A bedside medical pump has a two-part plastic case, and this part seals the seam between the halves.

- The seam is a closed loop, 220 x 136 mm outside at 21 mm above the bench, with 2 mm corners. The upper case's edge above it is 2.5 mm wide.
- Upward, the upper case's outer faces and the lip lean in: at the two ends by 2°, at the back by 1° and at the front by about 15°.
- A lip on the lower case stands inside the loop, 2.7 mm in from the outer face.
- Seen from the end, the upper edge waves. With y from the middle toward the back and z from the bench, an arc runs through (-70, 21.5), (-42, 16.5) and (4, 29), then a tangent arc to (70, 20).
- The closed halves leave a gap of 2 mm below that curve.
- Four small screws close the case, so the closing force must stay low.
- IPX3 spray; wiping with 70% ethanol or dilute bleach.
- 10,000 a year.

The seal has to follow a wavy edge and close under four small screws. A flat strip would have to be bent into the wave and would lift at the corners, so I mould the loop in its final shape. Silicone takes the wiping fluids and keeps its spring.

Squeezing the full width would take too much force. The section is therefore a flat band, 1.8 mm wide and 1.9 thick, with a bead 0.8 mm wide on top. The bead brings the height to 2.4 mm. In the 2 mm gap it is squeezed by 0.4 mm, or 17%, while the band stays 0.1 mm short of the upper edge.

At the loop's two ends the band stands upright while the case leans in. At 21 mm above the bench the band's inner edge lies 2.3 mm in from the case's outer face, and its outer edge is set back by 0.5 mm. The gap to the lip grows from about 0.2 mm at the wave's dip to 0.9 mm at its crest, 36.6 mm up. At the crest the band's outer edge comes flush with the upper case, to within 0.05 mm, but the lower case's rim stands 0.3 mm farther out, so the band does not show as a bulge. At the front the band's lower inner edge just touches the lip, which soft silicone allows.

The model, in FreeCAD:

```python
"""Case gasket."""

import FreeCAD as App
import Part
from FreeCAD import Vector

HALF_W = 110
HALF_D = 68
WALL = 2.5
EDGE_R = 2
WAVE = [(-70, 21.5), (-42, 16.5), (4, 29), (70, 20)]  # the seam, seen from the end
GASKET_T = 2.4
GASKET_GAP = 2


def below_seam(rise=0):
    x = -150
    wave = [Vector(x, y, z + rise) for y, z in WAVE]
    dip = Part.Arc(*wave[:3]).toShape()

    # the crest leaves the dip tangentially; its midpoint halves the angle to the chord
    chord = wave[3] - wave[2]
    along = Vector(chord).normalize()
    halfway = dip.tangentAt(dip.LastParameter) + along
    middle = wave[2] + halfway * (chord.Length / 2 / halfway.dot(along))
    crest = Part.Arc(wave[2], middle, wave[3]).toShape()

    rest = Part.makePolygon([
        wave[3],
        Vector(x, 100, wave[3].z),
        Vector(x, 100, -30),
        Vector(x, -100, -30),
        Vector(x, -100, wave[0].z),
        wave[0],
    ])
    profile = Part.Face(Part.Wire([dip, crest] + rest.Edges))
    return profile.extrude(Vector(300, 0, 0))


def frame(inset, r):
    w = 2 * (HALF_W - inset)
    d = 2 * (HALF_D - inset) + 0.4
    box = Part.makeBox(w, d, 40, Vector(-w / 2, -d / 2, 5))
    return box.makeFillet(r, [e for e in box.Edges if e.BoundBox.ZLength > 1])


# a flat band with a sealing bead on it
band = frame(0.5, EDGE_R).cut(frame(WALL - 0.2, 0.4)).common(below_seam(-0.1))
bead = frame(1.1, EDGE_R - 0.6).cut(frame(1.9, EDGE_R - 1.4)).common(below_seam(GASKET_T - GASKET_GAP))
gasket = band.fuse(bead).cut(below_seam(-GASKET_GAP)).removeSplitter()

result = gasket
Part.show(result)
```
